Upright at each end of a drop-down cargo panel, 270 mm high overall.

- Bottom rail: 40 mm high and 30 mm thick, square-ended and running the panel's full length. The post stands on it, flush with its end.
- Top rail: 40 x 30 mm tube with 3 mm outer corner radii, its ends cut at 45°. Its top is the panel's top.
- A small block for a wire stay is welded to one post face.
- Load: about 300 N spread along it when cargo slides against the panel on a stair.
- Open tube ends would let in water.
- 480 a year, welded into panels and then coated.

I use the top rail's own section, 40 x 30 mm tube with 3 mm corners, so the two 45° cuts meet all round and the weld closes both ends. S235 saws and welds easily.

The post is 230 mm on its outer side: 270 less the 40 mm bottom rail. The mitre makes the inner side 190 mm. The lower end is square, because the bottom rail runs through beneath it and closes it.

Stress doesn't set the wall. The load gives 300 x 230 / 8 = 8.6 N m, which is under 5 MPa at 1.5 mm. That wall keeps the panel light enough to lift by hand.

Two saw cuts finish the piece; it needs no drilling, since the stay's block is welded on.

The model, in CadQuery:

```python
"""Corner post."""

import cadquery as cq

PANEL_TUBE = (40, 30, 1.5, 3)
PANEL_H = 270


def tube(width, height, wall, radius, length):
    outer = cq.Workplane("XY").box(width, height, length).edges("|Z").fillet(radius)
    inner = (
        cq.Workplane("XY")
        .box(width - 2 * wall, height - 2 * wall, length)
        .edges("|Z")
        .fillet(radius - wall)
    )
    return outer.cut(inner)


width, depth = PANEL_TUBE[:2]
length = PANEL_H - width
ends = [1]

result = tube(*PANEL_TUBE, length)
for end in ends:
    # 45 degree mitre, full length on the +x side
    mitre = (
        cq.Workplane("XZ")
        .polyline(
            [
                (width / 2, end * length / 2),
                (-width / 2, end * (length / 2 - width)),
                (-width / 2, end * length / 2),
            ]
        )
        .close()
        .extrude(depth, both=True)
    )
    result = result.cut(mitre)
```
